- The driven one of two gripper fingers on a small rover's arm; it also turns the other finger. Five a year.
- Datum: its pivot, x toward the other finger, y away from the fingertips, in mm.
- The other finger pivots at (44, 0) and must swing equally and oppositely, through about 22°.
- Servo horn on the pivot: 20 across, 3 thick, four M3 threads on a 14 circle and one in the centre. M3×10 screws are to be used on the circle.
- A rubber shoe, 10 thick with a slot 5.5 wide and 14.2 deep, starts at (−22.3, −52.2) and points down and 42° toward the other finger.
- Between the fingers there must be room for a 32 mm ball or a 27 mm cube.
- Servo stall is 1.4 N m, or 10 N at each tip, up to 30 mm beyond the top of the shoe.
- Sand falls into the mechanism.

Gear teeth, a crank and a tang in one flat piece, five times a year: I print it in PA12 powder, which needs no tool and runs dry in sand.

Pivots 44 mm apart and equal swing call for two gears of 22 mm pitch radius. Module 2 gives 22 teeth, of which only five are kept, enough for the 22° swing. The teeth are thinned by 0.3 mm for printing tolerance and grit. Half the stall torque crosses the mesh: 0.7 N m / 22 mm = 32 N, or about 13 MPa at a tooth's root if it acts at the tip.

The limb, 12 mm wide, first leads outward and then turns in to the shoe, which leaves the space between the fingers to the ball. A 5.5 × 14 mm tang fits the shoe's slot. It sees 10 N × 30 mm / 35.3 mm³ = 8.5 MPa; both stresses are low for nylon.

Thickness is 7 mm, so an M3×10 reaches exactly through the 3 mm horn.

The model, in FreeCAD:

```python
"""Drive finger."""

import math

import FreeCAD as App
import Part
from FreeCAD import Vector

CLEAR = {3: 3.4, 4: 4.5, 5: 5.5}
HORN_HOLES = [(7 * math.cos(math.radians(a)), 7 * math.sin(math.radians(a))) for a in (45, 135, 225, 315)]
EAR_R = 11
FINGER_T = 7
MODULE, TEETH, BACKLASH = 2, 22, 0.3
KNEE = (-27, -47)
TIP_LEAN = 42
TANG = (5.5, 14)
ORIGIN, Z = Vector(0, 0, 0), Vector(0, 0, 1)


def bore(shape, d, z0, z1, *points):
    return shape.cut([Part.makeCylinder(d / 2, z1 - z0, Vector(x, y, z0)) for x, y in points])


def polar(r, angle):
    return Vector(r * math.cos(math.radians(angle)), r * math.sin(math.radians(angle)), 0)


def horn_holes(at):
    return [at, *[(at[0] + x, at[1] + y) for x, y in HORN_HOLES]]


def gear_tooth():
    """One involute tooth on +x, pressure angle 20 degrees."""
    pitch_r = MODULE * TEETH / 2
    base_r, root_r, tip_r = pitch_r * math.cos(math.radians(20)), pitch_r - 1.25 * MODULE, pitch_r + MODULE
    roll = lambda r: math.tan(math.acos(base_r / r)) - math.acos(base_r / r)
    half = lambda r: math.degrees((math.pi * MODULE / 2 - BACKLASH) / (2 * pitch_r) + roll(pitch_r) - roll(r))
    radii = (base_r, pitch_r, tip_r)
    lower = [polar(r, -half(r)) for r in radii]
    upper = [polar(r, half(r)) for r in reversed(radii)]
    root = Part.makePolygon(
        [upper[-1], polar(root_r - 1, half(base_r)), polar(root_r - 1, -half(base_r)), lower[0]]
    )
    wire = Part.Wire([
        Part.Arc(*lower).toShape(),
        Part.LineSegment(lower[-1], upper[0]).toShape(),
        Part.Arc(*upper).toShape(),
        *root.Edges,
    ])
    return Part.Face(wire)


def slot(length, width):
    """Slot face from the origin along +x, length between the end centres."""
    r = width / 2
    a, b, c, d = Vector(0, -r, 0), Vector(length, -r, 0), Vector(length, r, 0), Vector(0, r, 0)
    return Part.Face(Part.Wire([
        Part.LineSegment(a, b).toShape(),
        Part.Arc(b, Vector(length + r, 0, 0), c).toShape(),
        Part.LineSegment(c, d).toShape(),
        Part.Arc(d, Vector(-r, 0, 0), a).toShape(),
    ]))


# where the rubber tip sits on a finger
TIP = App.Placement(Vector(*KNEE, 0), App.Rotation(Z, TIP_LEAN)) * App.Placement(Vector(0, -7, 0), App.Rotation())


def finger_blank(phase):
    """Hub, gear sector and a cranked limb that ends in a tang; +x points to the other finger."""
    root_r, reach = MODULE * (TEETH / 2 - 1.25), math.hypot(*KNEE)
    up = Vector(0, 0, FINGER_T)
    sector = Part.makeCylinder(root_r, FINGER_T, ORIGIN, Z, 32 + 56).rotated(ORIGIN, Z, -56)
    tooth = gear_tooth().extrude(up)
    teeth = [tooth.rotated(ORIGIN, Z, (phase - 3 + i) * 360 / TEETH) for i in range(5)]
    hub = Part.makeCylinder(EAR_R, FINGER_T)
    limb = slot(reach, 12).extrude(up).rotated(ORIGIN, Z, math.degrees(math.atan2(KNEE[1], KNEE[0])))
    seat = Part.makeBox(10, 7, FINGER_T, Vector(-5, 0, 0)).transformed(TIP.toMatrix())
    tang = Part.makeBox(*TANG, FINGER_T, Vector(-TANG[0] / 2, -TANG[1], 0)).transformed(TIP.toMatrix())
    return hub.multiFuse([sector, *teeth, limb, seat, tang]).removeSplitter()


finger = finger_blank(0)
finger = bore(finger, CLEAR[3], 0, FINGER_T, *horn_holes((0, 0)))

result = finger
Part.show(result)
```
